The bottle on a serving robot carries the spout, so it must always go back facing the same way. Design a foot for its underside.

Origin: the bottle's axis on the deck, −y to the front. The glass bottle is 81 mm across. It stands on a flat ring of radius 31.5 to 34.5 mm, with a hollow inside that. Full, it weighs 7.6 N. It is lowered through an 84 mm opening in a deck above.

Four screw heads, 5.6 mm across and 2.4 mm high, stand on the deck at (±15, 10) and (±15, 34). The bottle must not rest on them. A 3 mm ring on the deck, up to 90 mm across, will be cut to follow your foot with 0.3 mm of play across any lug or key. The spout is 80 mm from the axis and may wander by 2 mm. One a year; spirits will drip on it.

Three lugs, at the front, left and right but not at the rear, let the bottle in one way only.

The foot is a ring, laser-cut from 3 mm clear acrylic and bonded under the bottle with clear epoxy. At 3 mm it holds the glass 0.6 mm above the heads. Its 50 mm opening clears the inner pair. Its outer radius of 34 mm passes the outer pair, whose heads start at 34.4 mm, and still covers 2.5 mm of the bottle's flat ring for the bond.

The lugs are 12 mm wide and reach to 39 mm radius, inside the 42 mm of the opening above. With 0.15 mm of play on each side, the side lugs let the bottle turn by about 0.15 / 39 rad, which moves the spout by 0.3 mm. The lugs also centre the foot to 0.15 mm, so it stays off the screw heads. Their corners are rounded.

Straight from the laser, the foot would not stand the spirits: laser cutting leaves stress in the edges, and there alcohol crazes acrylic and can crack a lug. So before it is bonded, the foot is annealed for two hours at 80 °C and cooled slowly, which relieves that stress. Acrylic softens only at about 100 °C, so the foot keeps its size.

The part in FreeCAD (millimetres):

```python
"""Bottle foot."""

import FreeCAD as App
import Part
from FreeCAD import Vector

T = 3  # clear acrylic, annealed between cutting and bonding (2 h at 80 °C, cooled slowly), so that spirits don't craze its edges
FOOT_D = 68
FOOT_BORE = 50
FOOT_LUG_W, FOOT_LUG_R, FOOT_LUGS = 12, 39, (0, 180, 270)  # the three lugs enter the ring on the deck one way only

# bonded under the bottle; it passes the opening in the deck above and clears the four screw heads
foot = Part.makeCylinder(FOOT_D / 2, T)
lug = Part.makeBox(FOOT_LUG_R, FOOT_LUG_W, T, Vector(0, -FOOT_LUG_W / 2, 0))
lug = lug.makeFillet(1.5, [e for e in lug.Edges if e.BoundBox.ZLength > T / 2])
foot = foot.fuse([lug.rotated(Vector(0, 0, 0), Vector(0, 0, 1), turn) for turn in FOOT_LUGS])
foot = foot.cut(Part.makeCylinder(FOOT_BORE / 2, T)).removeSplitter()

result = foot
Part.show(result)
```
